A ladder hangs under a platform, leaning 11°, and its lower half folds up against the upper. This part is one side of the upper half, which is 440 mm wide outside. Distances run down from its top fixing.

- Fixings: M10 bolts at 0 and 500 mm, 21 mm behind the ladder's front, with steel plates on the outer side. The lower bolt also holds a strut and a hinge plate. The hinge plate is welded to this part as well, so that it can't turn on the bolt.
- Rung: 19 mm round, at 270 mm, 12.5 mm behind the front.
- Lower half: its sides butt against this part's end at 525 mm when down, and lie on its front when folded.
- Padlock: a 6 mm shackle ties the folded halves together at 250 mm, 26 mm in from the outside.
- Load: a climber of 1,000 N on the lowest rung, at 1,206 mm.
- Outdoors, 400 a year.

An angle suits this side member. One leg faces the front, where the folded half rests, and the other faces outward, where the plates are bolted. It is 38.1 x 38.1 x 3 mm mild steel, sawn, drilled, welded to its rung and hinge plate, and painted.

- **Strength.** The worst place is the lower bolt, with the climber's foot close to one side. The load across the ladder is 1,000 N x sin 11° = 191 N, and 191 N x 706 mm = 135 N m. The section keeps about 900 mm³ at the hole, so it sees 150 MPa against a yield of 235 MPa.
- **Length, 550 mm.** The angle runs 25 mm past each bolt, and its lower end is the stop for the unfolded half.
- **Holes.** The two 11 mm bolt holes lie equally far from the ends and the 10 mm padlock hole at mid-length. Turned end for end, the same piece therefore fits the other side.

The part in FreeCAD (millimetres):

```python
"""Upper stile. It lies along z with its heel on the axis; z = 0 is its mid-length, 250 mm below the top fixing.

The leg along x faces the ladder's front, and the leg along y faces outward."""

import FreeCAD as App
import Part
from FreeCAD import Vector

IN = 25.4
PL5 = 4.76
LIGHT_WALL = 3  # wall of the ladder's angles
METRIC = {
    5: (8, 3.5, 4.7, 5.3, 10, 1, 5.5),
    6: (10, 4, 5.2, 6.4, 12, 1.6, 6.6),
    8: (13, 5.3, 6.8, 8.4, 16, 1.6, 9),
    10: (16, 6.4, 8.4, 10.5, 20, 2, 11),
    12: (18, 7.5, 10.8, 13, 24, 2.5, 13.5),
    16: (24, 10, 14.8, 17, 30, 3, 17),
}
CLEAR = {d: row[6] for d, row in METRIC.items()}
LADDER_W = 440
STILE_LEG = 1.5 * IN
STILE_GAUGE = 21
STILE_END = 25
UPPER_STILE_L = 550
KNUCKLE_PLAY = 0.5
LOWER_W = LADDER_W - 2 * (PL5 + KNUCKLE_PLAY)
X = Vector(1, 0, 0)
Y = Vector(0, 1, 0)


def angle(leg, wall):
    """Angle section, its heel on the origin."""
    points = [(0, 0), (leg, 0), (leg, wall), (wall, wall), (wall, leg), (0, leg)]
    return Part.Face(Part.makePolygon([Vector(u, v, 0) for u, v in points + points[:1]]))


def drill(shape, d, mouths, way, depth):
    return shape.cut([Part.makeCylinder(d / 2, depth, Vector(*p), way) for p in mouths])


def about(size):
    return -size / 2, size / 2


section = angle(STILE_LEG, LIGHT_WALL).translated(Vector(0, 0, -UPPER_STILE_L / 2))
p = section.extrude(Vector(0, 0, UPPER_STILE_L))
p = drill(p, CLEAR[10], [(0, STILE_GAUGE, z) for z in about(UPPER_STILE_L - 2 * STILE_END)], X, LIGHT_WALL)
p = drill(p, 10, [(STILE_GAUGE + (LADDER_W - LOWER_W) / 2, 0, 0)], Y, LIGHT_WALL)  # for the padlock

result = p
Part.show(result)
```
